The spindle of a wafer aligner carries a wafer up to 300 mm across, so any tilt between its two bearings shows at the rim. We need the housing for those bearings, 300 a year.

Heights are in mm from the top of the deck that it stands on. The bearings are 12 × 28 × 8; the lower one's underside is at -3 and the upper one's top at 34.5, with loose spacers between. A ring nut, M30 × 1 and 5 thick, clamps the outer rings from above. The deck has a 36.03 bore and four M4 threads on a 53 circle. A thin shutter plate lies on top of the housing at height 40, held by four M3 screws on a 36 circle.

A belt pulls sideways on the shaft with up to 44 N at height -16. Its pulley turns with its top at -10. The motor's side is 34.8 from the axis. The wafer's static charge drains through the shaft and the bearings, and must pass through the housing to the deck.

Both bearings should sit in one bore, so I turn the housing from 6061 and cut the 28 mm seat and the M30 × 1 thread in the same chucking. Two seats bored from opposite ends would have to be lined up again. The bore ends at the bottom in a 3 mm lip with a 24 mm opening, and the lower outer ring rests on it. An undercut parts seat and thread.

The loads are small. The belt puts 44 × 46.5/29.5 = 69 N on the lower bearing and 25 N on the upper.

The screws set the outside. The shutter's M3 threads need metal outside the 30 mm thread, so the body is 44 mm across; that leaves at least 1.3 mm inside the holes and 2.5 mm outside. The flange is 62 × 6 mm, just enough for M4 heads on a 53 mm circle, and it clears the motor by 3.8 mm. A 36 mm spigot, 6 mm long, centres the housing in the deck and stays 4 mm above the pulley. The housing is anodised, but not all over: the coat insulates, and it would narrow the bearing seat. The whole bore and the face under one M4 head are masked and stay bare, so that the wafer's charge passes from the outer rings through that screw to the deck. The screw's thread in the deck must be bare too.

The part in FreeCAD (millimetres):

```python
"""Spindle housing. The top of the deck, height 0 in the brief, is at z = 108 here."""

import FreeCAD as App
import Part
from FreeCAD import Vector
from math import cos, radians, sin

LEAD_IN = 0.5
DECK_Z = 100
DECK_T = 8
DECK_TOP = DECK_Z + DECK_T
BEARING, BEARING_Z = (12, 28, 8), (105, 134.5)
HOUSING_Z, HOUSING_TOP, JOURNAL_TOP = 102, 148, BEARING_Z[1] + BEARING[2]
HOUSING_D = 44
SPIGOT_D = 36
HOUSING_LIP_D = 24
HOUSING_FLANGE_D, HOUSING_FLANGE_T, HOUSING_PCD = 62, 6, 53
RING_D = 30
UNDERCUT_D, UNDERCUT_Z = 30.4, (JOURNAL_TOP - 1, JOURNAL_TOP + 1)
CAP_PCD = 36
DOWN = Vector(0, 0, -1)
PITCH = {2.5: 0.45, 3: 0.5, 4: 0.7, 5: 0.8, 6: 1}
TAP_DRILL = {2.5: 2.05, 3: 2.5, 4: 3.3, 5: 4.2, 6: 5}
CLEARANCE = {2.5: 2.9, 3: 3.4, 4: 4.5, 5: 5.5, 6: 6.6}


def tapped(m, at, way, depth):
    """Blind tapped holes, each with its pilot."""
    d, pilot_depth = pilot(m, depth)
    holes = []
    for p in at:
        thread = Part.makeCylinder(m / 2, depth, p, way)
        holes.append(thread.fuse(Part.makeCylinder(d / 2, pilot_depth, p, way)))
    return holes


def passing(m, at, way, depth):
    return [Part.makeCylinder(CLEARANCE[m] / 2, depth, p, way) for p in at]


def pilot(m, depth):
    """Diameter and depth of the drilling that comes before a tap."""
    return TAP_DRILL[m], depth + 2.5 * PITCH[m]


def circle_of(pcd, z, first=45, count=4):
    return [Vector(pcd / 2 * cos(radians(first + k * 360 / count)), pcd / 2 * sin(radians(first + k * 360 / count)), z) for k in range(count)]


def turned(*section):
    """Revolves a half section, given as (diameter, z), about z."""
    points = [Vector(d / 2, 0, z) for d, z in section]
    face = Part.Face(Part.makePolygon(points + points[:1]))
    return face.revolve(Vector(0, 0, 0), Vector(0, 0, 1), 360)


flange_top, c = DECK_TOP + HOUSING_FLANGE_T, LEAD_IN
seat_d, seat_lead = BEARING[1], 0.3
housing = turned(
    (HOUSING_LIP_D, HOUSING_Z), (SPIGOT_D - 2 * c, HOUSING_Z), (SPIGOT_D, HOUSING_Z + c), (SPIGOT_D, DECK_TOP), (HOUSING_FLANGE_D, DECK_TOP),
    (HOUSING_FLANGE_D, flange_top), (HOUSING_D, flange_top), (HOUSING_D, HOUSING_TOP),
    (RING_D, HOUSING_TOP), (RING_D, UNDERCUT_Z[1]),  # M30 x 1
    (UNDERCUT_D, UNDERCUT_Z[1]), (UNDERCUT_D, UNDERCUT_Z[0]),
    # A bore with a lead-in chamfer.
    (seat_d + 2 * seat_lead, UNDERCUT_Z[0]), (seat_d, UNDERCUT_Z[0] - seat_lead), (seat_d, BEARING_Z[0]),
    (HOUSING_LIP_D, BEARING_Z[0]))

flange = passing(4, circle_of(HOUSING_PCD, flange_top), DOWN, HOUSING_FLANGE_T)
cap = tapped(3, circle_of(CAP_PCD, HOUSING_TOP), DOWN, 8)
for hole in flange + cap:
    housing = housing.cut(hole)

result = housing.removeSplitter()
Part.show(result)
```
